Wanted: the shaft piece that takes 1,200 Nm, either way, from a pickup's front axle to a sliding clutch ring. Zero is its outboard end.

- Axle: 28-tooth spline, 30 mm over the tips, entering from inboard and ending at 16 mm. Its snap ring begins at 46 mm.
- Plug: 31.04 mm, pressed in from the outboard end, seated at 7 to 15 mm.
- Clutch ring: 35 internal involute teeth, module 1.5, 20°, spaces 2.86 mm wide on the pitch circle, 49.8 mm over the tips, 56.25 mm over the roots. Locked, its face is at 3.3 mm and its full tooth section starts at 3.9 mm; free, 6 mm further inboard.
- Coil spring, 41.9 mm inside and 47.5 mm outside, bearing at 8 mm with up to 97 N.
- A cam sliding between 28 and 37.5 mm and a plate at 39 to 40.5 mm, bored 40.4 mm, each with three keys at 120° for 8 mm keyways with floors at 18 mm radius.
- Two 40 mm-shaft snap rings, 1.5 mm thick, from 37.5 and 40.8 mm.

Greased; 30,000 a year.

Tooth bending decides the material. Each of 35 teeth takes 1,306 N if all share; over 4.1 mm of full engagement and a 2.6 mm root that is about 535 MPa. I use 16MnCr5, forged, machined and case-hardened.

The toothed end is 55.5 mm across and 8 mm wide. Its teeth are thinned to 2.06 mm, which gives 0.8 mm of backlash for finding a gap. Its inboard face is the spring's seat.

The sleeve is 40 mm across and 44.5 mm long, short of the axle's snap ring. Over the 31 mm plug bore it sees 149 MPa in shear. A 33.4 mm mouth leads the axle in and leaves 21 mm of spline, 20 mm of it engaged, at 148 MPa.

The three keyways are open at the inboard end and keep full width down to 26.5 mm, past the cam's travel. They leave 2.75 mm of wall over the spline roots. The spline is broached through before the plug closes the bore.

The part in FreeCAD (millimetres):

```python
"""Drive gear."""

import FreeCAD as App
import Part
from FreeCAD import Vector
from math import acos, cos, degrees, pi, radians, sin, tan

CLIP_GROOVE_D = 38.5
CLIP_T = 1.5
GROOVE_PLAY = 0.1
AXLE_TEETH, AXLE_ROOT_D, AXLE_TIP_D, AXLE_LAND = 28, 30.5, 28, 0.4
GEAR_TOP, SLEEVE_D, MOUTH_D, MOUTH_H, MOUTH_R, GEAR_CHAMFER = 59.5, 40, 33.4, 8.5, 0.8, 0.3
GEAR_Z, GEAR_MODULE, GEAR_TEETH, GEAR_W, ROOT_R = 15, 1.5, 35, 8, 0.5
KEYWAY_W = 8
KEYWAY_R = 18
KEYWAY_L = 18
PLUG_TOP = 30
PLUG_D = 31
CAM_LOBES = 3
CAM_Z = 49
CAM_T = 3.5
RELEASE_T = 1.5
RUN_PLAY = 0.3
GEAR_BACKLASH = 0.3
GEAR_L, GEAR_D = GEAR_TOP - GEAR_Z, GEAR_MODULE * (GEAR_TEETH + 2)
RELEASE_Z = CAM_Z + CAM_T + CLIP_T
CLIP_Z = (CAM_Z + CAM_T, RELEASE_Z + RELEASE_T + RUN_PLAY)
KEYWAY_ANGLES = [90 + 360 / CAM_LOBES * i for i in range(CAM_LOBES)]


def polar(r, angle):
    return Vector(r * cos(radians(angle)), r * sin(radians(angle)), 0)


def slope(angle):
    return tan(radians(angle))


def rims(shape, z):
    return [e for e in shape.Edges if abs(e.CenterOfMass.z - z) < 1e-4]


def toothed(module, teeth, root_d, tip_d, extra=0):
    """A wheel of 20 degree involute teeth, each thicker by extra on the pitch circle."""
    pitch_r = module * teeth / 2
    base_r = pitch_r * cos(radians(20))

    def flank(r, side, angle):
        roll = acos(min(base_r / r, 1))
        half = (pi * module / 2 + extra) / (2 * pitch_r) + slope(20) - radians(20) - tan(roll) + roll
        return polar(r, angle + side * degrees(half))

    radii = root_d / 2, (root_d + tip_d) / 4, tip_d / 2
    pitch = 360 / teeth
    arcs = []
    for i in range(teeth):
        rise, fall = ([flank(r, side, i * pitch) for r in radii] for side in (-1, 1))
        arcs += [
            Part.Arc(rise[0], rise[1], rise[2]),
            Part.Arc(rise[2], polar(tip_d / 2, i * pitch), fall[2]),
            Part.Arc(fall[2], fall[1], fall[0]),
            Part.Arc(fall[0], polar(root_d / 2, (i + 0.5) * pitch), flank(radii[0], -1, (i + 1) * pitch)),
        ]
    return Part.Face(Part.Wire([arc.toShape() for arc in arcs]))


def axle_spline():
    pitch = 360 / AXLE_TEETH
    tip, root = degrees(AXLE_LAND / AXLE_TIP_D), degrees(AXLE_LAND / AXLE_ROOT_D)
    tooth = (AXLE_TIP_D, -tip), (AXLE_TIP_D, tip), (AXLE_ROOT_D, pitch / 2 - root), (AXLE_ROOT_D, pitch / 2 + root)
    points = [polar(d / 2, i * pitch + angle) for i in range(AXLE_TEETH) for d, angle in tooth]
    return Part.Face(Part.makePolygon(points + [points[0]]))


half_w, low, high = KEYWAY_W / 2, GEAR_L - KEYWAY_L, GEAR_L + KEYWAY_L
a, b = Vector(KEYWAY_R, -half_w, low), Vector(KEYWAY_R, half_w, low)
c, d = Vector(KEYWAY_R, half_w, high), Vector(KEYWAY_R, -half_w, high)
slot = [
    Part.Arc(a, Vector(KEYWAY_R, 0, low - half_w), b),
    Part.LineSegment(b, c),
    Part.Arc(c, Vector(KEYWAY_R, 0, high + half_w), d),
    Part.LineSegment(d, a),
]
keyway = Part.Face(Part.Wire([s.toShape() for s in slot])).extrude(Vector(SLEEVE_D / 2, 0, 0))
keyway = keyway.makeFillet(ROOT_R, [e for e in keyway.Edges if abs(e.CenterOfMass.x - KEYWAY_R) < 1e-4])

disc = Part.makeCylinder(GEAR_D / 2, GEAR_W)
disc = disc.makeChamfer(GEAR_CHAMFER, rims(disc, GEAR_W))

sleeve = Part.makeCylinder(SLEEVE_D / 2, GEAR_L - GEAR_W, Vector(0, 0, GEAR_W))
sleeve = sleeve.cut(Part.makeCylinder(MOUTH_D / 2, MOUTH_H, Vector(0, 0, GEAR_L - MOUTH_H)))
sleeve = sleeve.makeChamfer(GEAR_CHAMFER, rims(sleeve, GEAR_L))
sleeve = sleeve.makeFillet(MOUTH_R, rims(sleeve, GEAR_L - MOUTH_H))

gear = disc.fuse(sleeve)
# the smaller rim is the foot of the sleeve
gear = gear.makeFillet(ROOT_R, [min(rims(gear, GEAR_W), key=lambda e: e.Length)])

wheel = toothed(GEAR_MODULE, GEAR_TEETH, GEAR_D - 4.5 * GEAR_MODULE, GEAR_D + 0.2 * GEAR_MODULE, -GEAR_BACKLASH)
gear = gear.common(wheel.extrude(Vector(0, 0, GEAR_L)))
gear = gear.cut(axle_spline().extrude(Vector(0, 0, GEAR_L)))

for z in CLIP_Z:
    base = Vector(0, 0, z - GEAR_Z)
    groove = Part.makeCylinder(SLEEVE_D, CLIP_T + GROOVE_PLAY, base)
    groove = groove.cut(Part.makeCylinder(CLIP_GROOVE_D / 2, CLIP_T + GROOVE_PLAY, base))
    gear = gear.cut(groove)

for angle in KEYWAY_ANGLES:
    gear = gear.cut(keyway.rotated(Vector(0, 0, 0), Vector(0, 0, 1), angle))

gear = gear.cut(Part.makeCylinder(PLUG_D / 2, PLUG_TOP - GEAR_Z))

result = gear.removeSplitter()
Part.show(result)
```
